Each side of the differential runs in a taper bearing, and we need a ring that pushes that bearing's cup along to set the gear mesh and the preload. It screws into the bearing housing.

Measure from the housing's outer face. The housing is threaded M92 x 1.5 for 13 mm inward, and the cup's end face lies at that depth, a ring from 77 to 90 mm across. The bearing's cage may stand slightly proud of it. A 37 mm shaft turns through the middle, and its 42 mm splined end passes through at assembly. Outside, a rotating carrier passes 9 mm from the housing face.

The housing has a tapped M6 hole 58 mm from the axis for a locking screw, whose head is 10 mm across and 6 mm high. Settings should go in steps of about 0.1 mm. Thrust reaches about 40 kN at peak torque, in oil. We need 3,000 a year.

The ring is turned from C45 steel. Its M92 x 1.5 thread is engaged over 10 mm; 40 kN over roughly half of that cylinder is under 30 MPa in shear, so it needs no hardening.

The inner end presses on the cup near its outside. The bore is opened to 82 mm there, so that the ring clears the cage, and narrows to 78 mm further out.

A 118 mm flange, 5 mm thick, carries sixteen 11 mm notches on the locking screw's radius. The 10 mm screw head drops into one of them. A sixteenth of a turn moves the ring 1.5/16 = 0.09 mm, which gives the fine steps asked for. The flange ends 6 mm above the housing face, level with the screw head and 3 mm short of the carrier. An 89 mm relief behind the flange gives the threading tool its run-out.

The model, in CadQuery:

```python
"""Adjuster. z is measured outward from the middle of the axle; the housing's outer face is at z = 106."""

import cadquery as cq

DIFF_BEARING = (55, 90, 23, 23, 17.5)
HOUSING_FACE = 106
JOURNAL_FROM = 70
JOURNAL_TO = JOURNAL_FROM + DIFF_BEARING[2]
ADJUSTER_THREAD, ADJUSTER_D, ADJUSTER_BORE, ADJUSTER_FACE, NOTCHES, NOTCH_D, LOCK_R = 92, 118, 78, 112, 16, 11, 58


def turned(outside, inside=()):
    """A body of revolution; both profiles rise along z."""
    points = [(d / 2, z) for d, z in [*outside, *reversed(inside)]]
    return cq.Workplane("XZ").polyline(points).close().revolve(360, (0, 0, 0), (0, 1, 0))


ADJUSTER_OUTSIDE = [(ADJUSTER_THREAD - 2, JOURNAL_TO), (ADJUSTER_THREAD, JOURNAL_TO + 1),
                    (ADJUSTER_THREAD, HOUSING_FACE - 3), (ADJUSTER_THREAD - 3, HOUSING_FACE - 3),
                    (ADJUSTER_THREAD - 3, HOUSING_FACE + 1), (ADJUSTER_D, HOUSING_FACE + 1), (ADJUSTER_D, ADJUSTER_FACE)]
ADJUSTER_INSIDE = [(82, JOURNAL_TO), (82, JOURNAL_TO + 4), (ADJUSTER_BORE, JOURNAL_TO + 6), (ADJUSTER_BORE, ADJUSTER_FACE)]  # relieved for the bearing's cage

ring = turned(ADJUSTER_OUTSIDE, ADJUSTER_INSIDE)
notches = (
    cq.Workplane("XY", origin=(0, 0, ADJUSTER_FACE))
    .polarArray(LOCK_R, 0, 360, NOTCHES)
    .circle(NOTCH_D / 2)
    .extrude(-6)
)

result = ring.cut(notches)
```
